A teaching robot carries a steel ring that must sense a live 24 V wire. This part joins the ring's holder to the robot's flange and insulates the two.

- Flange: 40 mm across, recess 20 H7 and 4 mm deep, four M5 threads on a 31.5 mm circle at 45 degrees. A 5 mm pin on the same circle, at 0 degrees, stands 3 mm proud.
- Holder: flat face 44 mm across, with a 13.9 mm spigot. Two M4 x 16 screws come through it, on a 31.5 mm circle at 90 and 270 degrees, and reach 10 mm past its face.
- A contact screw on the spigot's end reaches 8 mm past the holder's face.
- A 4 mm cable comes from the side opposite the pin and ends at that screw.
- The tool weighs about 0.3 kg.
- The holder may stand up to 35 mm off the flange.

300 a year.

A solid plastic spacer insulates by itself, where a metal one would need bushes and washers. Acetal turns cleanly, takes threads and absorbs little moisture.

It is 45 mm across and 27 mm long. A spigot of 19.9 mm, 3 long, centres it in the flange's recess, and a 5.1 mm hole fits over the pin. The four M5 screws sit in 9.5 mm counterbores, on 9 mm of plastic. Their heads end 13 mm below the holder, so screws and holder never come close to touching.

The holder's M4 screws go straight into the acetal, with 10 mm of thread in 12. That is enough for a tool of 0.3 kg, though not for frequent changes. They stand halfway between the M5 screws.

A 14 mm bore runs right through. It centres the holder's spigot and gives the contact screw free air toward the flange. A 4.5 mm hole from the side, 20 mm above the flange, leads the cable into it.

CAD program (build123d, mm):

```python
"""Tool spacer. The flange's face is at z = 75 and the holder's at z = 102; z = 0 is the centre of the robot's wrist. The pin is toward +x."""

import math
from collections import namedtuple
from build123d import *

HAND_L = 75
LEAD_IN = 0.5
PITCH = {2: 0.4, 2.5: 0.45, 3: 0.5, 4: 0.7, 5: 0.8, 6: 1, 8: 1.25, 16: 1.5}
CLEAR = {2: 2.4, 2.5: 2.9, 3: 3.4, 4: 4.5, 5: 5.5, 6: 6.6, 10: 11}
Holes = namedtuple("Holes", "way level spots d depth kind", defaults=["drill"])
Flat = namedtuple("Flat", "way level box height corner", defaults=[1])
Slots = namedtuple("Slots", "way level spots length width depth turn", defaults=[0])
Turned = namedtuple("Turned", "outline cuts square", defaults=[(), 0])  # a lathe piece about z, with what is milled afterwards


def polar(r, angle, centre=(0, 0)):
    return centre[0] + r * math.cos(math.radians(angle)), centre[1] + r * math.sin(math.radians(angle))


def bolt_circle(pcd, count, start=0, centre=(0, 0), skip=()):
    return [polar(pcd / 2, start + 360 * k / count, centre) for k in range(count) if k not in skip]


FLANGE_RECESS = 20
FLANGE_PCD = 31.5
FLANGE_SCREW = 5
FLANGE_PIN = 5
FLANGE_THREADS = Holes("+Z", HAND_L, bolt_circle(FLANGE_PCD, 4, 45), FLANGE_SCREW, 11, "tap")
SPACER_D = 45
SPACER_END = 102
SPACER_SCREW_X = 84
SPACER_CABLE_X = 95
HOLDER_SPIGOT = 14
HOLDER_THREADS = Holes("+Z", SPACER_END, bolt_circle(FLANGE_PCD, 2, 90), 4, 12, "tap")
SPACER_CUTS = [Holes("+Z", SPACER_END, FLANGE_THREADS.spots, 9.5, SPACER_END - SPACER_SCREW_X, "pocket"), Holes("+Z", SPACER_SCREW_X, FLANGE_THREADS.spots, CLEAR[FLANGE_SCREW], 9.5), HOLDER_THREADS,
               Holes("-Z", HAND_L, [(FLANGE_PCD / 2, 0)], FLANGE_PIN + 0.1, 3.5), Holes("-X", -SPACER_D / 2, [(0, SPACER_CABLE_X)], 4.5, 17)]
AXES = {"X": Plane.YZ, "Y": Plane.ZX, "Z": Plane.XY}


def mouth(way, level, spot):
    """The plane at a spot of a machined face, with z out of the metal."""
    plane, sign = (way, 1) if isinstance(way, Plane) else (AXES[way[1]], int(way[0] + "1"))
    return Plane(plane.from_local_coords((*spot, level)), plane.x_dir, plane.z_dir * sign)


def revolved(outline):
    """A solid about z from points (r, z); a third number is the radius of the arc that leads to that point."""
    with BuildPart() as solid:
        with BuildSketch(Plane.XZ):
            with BuildLine():
                for a, b in zip(outline, outline[1:] + outline[:1]):
                    RadiusArc(a[:2], b[:2], -b[2]) if len(b) > 2 else Line(a[:2], b)
            make_face()
        revolve(axis=Axis.Z)
    return solid.part


def stepped(start, outside, inside=(), edge=LEAD_IN):
    """The outline of a turned piece from steps (diameter, z at which it ends), with its outer corners chamfered."""
    def run(steps):
        points, z = [], start
        for d, end in steps:
            points += [(d / 2, z), (d / 2, end)]
            z = end
        return points

    corners, outline = run(outside) + run(inside or [(0, outside[-1][1])])[::-1], []
    for before, p, after in zip(corners[-1:] + corners[:-1], corners, corners[1:] + corners[:1]):
        come, go = Vector(p) - Vector(before), Vector(after) - Vector(p)
        short = min(come.length, go.length)
        size = 0 if come.cross(go).Z < 0 or p[0] == 0 or short < 0.45 else edge if short > 1.4 else min(edge, 0.3)
        outline += [(q.X, q.Y) for q in (Vector(p) - come.normalized() * size, Vector(p) + go.normalized() * size)] if size else [p]
    return outline


def hole_outline(h):
    r, point = h.d / 2, math.tan(math.radians(20))
    if h.kind == "tap":
        core, deep = r - PITCH[h.d] / 2, h.depth + 2.5 * PITCH[h.d]
        return [(0, -deep - core * point), (core, -deep), (core, -h.depth), (r, -h.depth), (r, 0), (0, 0)]
    if h.kind == "sunk":  # ISO 10642
        return [(0, -h.depth), (CLEAR[h.d] / 2, -h.depth), (CLEAR[h.d] / 2, CLEAR[h.d] / 2 - 2.24 * r), (2.24 * r, 0), (0, 0)]
    if h.kind in ("seat", "ream"):
        floor = [(0, -h.depth - 1 - (r - 0.1) * point), (r - 0.1, -h.depth - 1), (r - 0.1, -h.depth)] if h.kind == "ream" else [(0, -h.depth)]
        return [*floor, (r, -h.depth), (r, -LEAD_IN), (r + LEAD_IN, 0), (0, 0)]
    return [(0, -h.depth), (r, -h.depth), (r, 0), (0, 0)]


def machine(features):
    """Cuts flats, slots and holes from the piece that is being built."""
    for f in features:
        if isinstance(f, Flat):
            u0, v0, u1, v1 = f.box
            with BuildSketch(mouth(f.way, f.level, ((u0 + u1) / 2, (v0 + v1) / 2))) as area:
                RectangleRounded(u1 - u0, v1 - v0, f.corner)
            extrude(area.sketch, f.height, mode=Mode.SUBTRACT)
        elif isinstance(f, Slots):
            with BuildSketch(*(mouth(f.way, f.level, spot) for spot in f.spots)) as area:
                SlotOverall(f.length, f.width, rotation=f.turn)
            extrude(area.sketch, -f.depth, mode=Mode.SUBTRACT)
        else:
            cutter = revolved(hole_outline(f))
            add([mouth(f.way, f.level, spot).location * cutter for spot in f.spots], mode=Mode.SUBTRACT)


WIDE = 600
SPACER = Turned(stepped(HAND_L - 3, [(FLANGE_RECESS - 0.1, HAND_L), (SPACER_D, SPACER_END)], [(HOLDER_SPIGOT, SPACER_END)]), SPACER_CUTS)


def point(frame, local=(0, 0, 0)):
    return (frame * Pos(local)).position


def run(body, frame, *corners):
    return [(body, point(frame, corner)) for corner in corners]


shape = SPACER

with BuildPart() as piece:
    add(revolved(shape.outline))
    if shape.square:
        Box(shape.square, shape.square, WIDE, mode=Mode.INTERSECT)
    machine(shape.cuts)

result = piece.part
```
